A robot thumb bends when a nut travels along the axis about which the thumb's base swings. This part moves the nut. Datum: the bearing seat under the base; heights are upwards.
- Nut: hardened steel, M4 x 0.7, 7.6 mm high. Its middle travels from 23.2 down to 15.5 mm.
- The base is bored 4.03 mm from 0 to 11.5 mm, and 3.03 mm from 27.2 to 30.3 mm.
- Below the seat come a thrust bearing and a shim for a 4 mm shaft, 4.2 mm together.
- A gear sits from 30.3 to 35.3 mm. Its bore is 3 mm with a flat, 2.5 mm across, and a 1 mm cross hole at 33.7 mm.
- The part goes in from below.
- Upward pull: 260 N when gripping, 360 N peak. Torque: 0.1 N m, at a quarter of the time.
- 200 a year, greased, indoors.

Since the nut is hardened steel, the screw is the softer partner: phosphor bronze, turned in one piece 40.3 mm long.

It steps down upwards, so it can be pushed in from below: a 7 mm collar, a 4 mm journal, the M4 thread and a 3 mm neck. The collar is 0.8 mm thick and takes the grip's pull against shim and bearing; at the peak it is sheared with 360 / (π × 4 × 0.8) = 36 MPa. The thread's core, about 3.1 mm, has 47 MPa in tension.

The thread runs from 10.7 to 26.9 mm, which leaves less than one of the nut's turns free at the top of its travel. Above it the neck carries torque and little else. A flat 0.5 mm deep drives the gear over its full 5 mm, and a 1 mm cross hole takes a pin that keeps the gear on. The gear thus also holds the screw up when no grip pulls it, and nothing is clamped against the base.

CAD program (FreeCAD, mm):

```python
"""Thumb lead screw. On the swing axis; z = 0 lies 19.9 above the bearing seat under the base. A grip pulls its collar up against the shim and the thrust bearing under the base; the other way it hangs on its gear."""

import FreeCAD as App
import Part
from FreeCAD import Vector

LEAD_IN = 0.3
BEVEL = 0.4  # on the collar's lower rim
MOTOR_SHAFT = 3
THRUST_T = 4
COLLAR_D, COLLAR_T, END_PLAY = 7, 0.8, 0.03
SHIM_T = 0.2
BASE_BOTTOM = -8.4
BEND_D = 4
GEAR_HUB_L = 3.2
CROSS_PIN = 1
POCKET_TOP = 7.3
SPUR_W = 1.8
FLAT_DEEP = 0.5
PIVOT_TOP = 10.4
PIVOT_BOTTOM = -19.9
SPUR_Z = PIVOT_TOP + END_PLAY


def cross_hole(d, at, length=40):
    return Part.makeCylinder(d / 2, length, Vector(-length / 2, *at), Vector(1, 0, 0))


BEND_COLLAR, BEND_THREAD = PIVOT_BOTTOM - THRUST_T - SHIM_T, (BASE_BOTTOM - 0.8, POCKET_TOP - 0.3)
BEND_TOP, CROSS_PIN_Z = SPUR_Z + SPUR_W + GEAR_HUB_L, SPUR_Z + SPUR_W + GEAR_HUB_L / 2

r, neck, collar, end = BEND_D / 2, MOTOR_SHAFT / 2, COLLAR_D / 2, BEND_COLLAR - COLLAR_T
points = [(0, end), (collar - BEVEL, end), (collar, end + BEVEL), (collar, BEND_COLLAR), (r, BEND_COLLAR), (r, BEND_THREAD[1] - r + neck), (neck, BEND_THREAD[1]),
          (neck, BEND_TOP - LEAD_IN), (neck - LEAD_IN, BEND_TOP), (0, BEND_TOP)]
profile = Part.Face(Part.makePolygon([Vector(x, 0, z) for x, z in points + points[:1]]))
screw = profile.revolve(Vector(0, 0, 0), Vector(0, 0, 1), 360)

# flat for the gear
flat = Part.makeBox(MOTOR_SHAFT, MOTOR_SHAFT, 10, Vector(MOTOR_SHAFT / 2 - FLAT_DEEP, -MOTOR_SHAFT / 2, SPUR_Z - 0.3))
screw = screw.cut(flat)
screw = screw.cut(cross_hole(CROSS_PIN, (0, CROSS_PIN_Z)))

result = screw
Part.show(result)
```
